A tablet at the front of a book-carrying robot should lean back by 12 degrees, so that people standing before it can read it. Between the upright plywood and the tablet's tray we need a piece that gives this angle.

- Behind it: a board, 12 mm thick, on a 9 mm wall. Both can be drilled, and the wall is open from inside.
- In front: a plastic tray, 204 x 128 mm, with two 4.5 mm holes 36 mm apart on a level line. The line meets the sloping face 20 mm in front of the board.

A finger may press with 50 N at the tray's side edge. The piece is partly in view, and 400 are needed yearly.

Only the angle matters here, so I saw the piece from a bevelled pine strip and cut it to 96 mm. It needs no tool, matches timber around it and takes wood screws anywhere.

It is 60 mm high, 26.4 mm thick at the bottom and 13.6 mm at the top: the 12 degrees, with 20 mm in the middle. The grain runs along the strip, so every screw enters across it, where it holds best.

Four pilot holes in the back, 68 x 34 mm apart, take screws from inside the box. Two more enter the sloping face at right angles for the tray.

A 50 N press at the tray's edge acts 54 mm outside the wedge's end. The far screw then sees less than 40 N of pull, little for a 4 mm screw in pine.

The part in CadQuery (millimetres):

```python
"""Tablet wedge. Tilts the holder; the origin lies on the board, amid its screws."""

import math
import cadquery as cq

LEFT = (-1, 0, 0)
BOTH = (1, -1)
TABLET_PITCH = (68, 34)
HOLDER_TILT = 12
HOLDER_SCREWS = [(-18, 0), (18, 0)]
WEDGE = (96, 60, 20)

TILT = math.radians(HOLDER_TILT)
WEDGE_SECTION = [(0, WEDGE[1] / 2), (0, -WEDGE[1] / 2), *[(WEDGE[2] + j * WEDGE[1] / 2 * math.tan(TILT), -j * WEDGE[1] / 2) for j in BOTH]]
HOLDER_SEAT = cq.Plane(origin=(0, WEDGE[2], 0), xDir=LEFT, normal=(0, math.cos(TILT), math.sin(TILT)))
WEDGE_PILOT = (2.6, 14.5)  # diameter, depth

wedge = (
    cq.Workplane("YZ")
    .polyline(WEDGE_SECTION)
    .close()
    .extrude(WEDGE[0] / 2, both=True)
    .copyWorkplane(cq.Workplane("XZ"))
    .rarray(*TABLET_PITCH, 2, 2)
    .hole(*WEDGE_PILOT)
    .copyWorkplane(cq.Workplane(HOLDER_SEAT))
    .pushPoints(HOLDER_SCREWS)
    .hole(*WEDGE_PILOT)
)

result = wedge
```
